Two inductive switches on a column's side wall guard the ends of a slider's 400 mm travel. The flag rides on the slider and trips them.

- Sensing spots: 432 apart, placed evenly about mid travel. Each must trip 2 past the end of travel, and stay tripped until the slider stops, at most 15 past it.
- Switch faces are 18 wide and have a range of 4. The flag's mounting face is 2 outside their plane.
- Mount: two M4 threads, 16 apart along the travel; their line is 38 in front of the switches' middle.
- Dust; no load but its own weight.
- Yearly need: 40.

The switches fix the length along the travel. Their spots are 432 mm apart and must trip over 404 mm, so the flag is 432 − 404 = 28 mm long. At 15 mm past the end the spot lies 13 mm inside the leading edge, so it is still covered.

I use S235, since an inductive switch has its full range on steel. 3 mm sheet is stiff enough to keep the 2 mm gap over an arm of 47 mm. That arm covers the whole 18 mm face of the switch.

It is laser-cut with two 4.5 mm holes and zinc plated. There is no bend to upset the gap.

The model, in CadQuery:

```python
"""Switch flag."""

import cadquery as cq

FLAG_SIZE = (28, 54)
FLAG_T = 3
FLAG_SCREWS = 16
CLEARANCE = {3: 3.4, 4: 4.5, 5: 5.5, 6: 6.6, 12: 14}

result = (
    cq.Workplane("XY")
    .center(0, -7 + FLAG_SIZE[1] / 2)
    .rect(*FLAG_SIZE)
    .extrude(FLAG_T)
    .edges("|Z")
    .fillet(2)
    .faces(">Z")
    .workplane(origin=(0, 0, FLAG_T))
    .rarray(FLAG_SCREWS, 1, 2, 1)
    .hole(CLEARANCE[4])
)
```
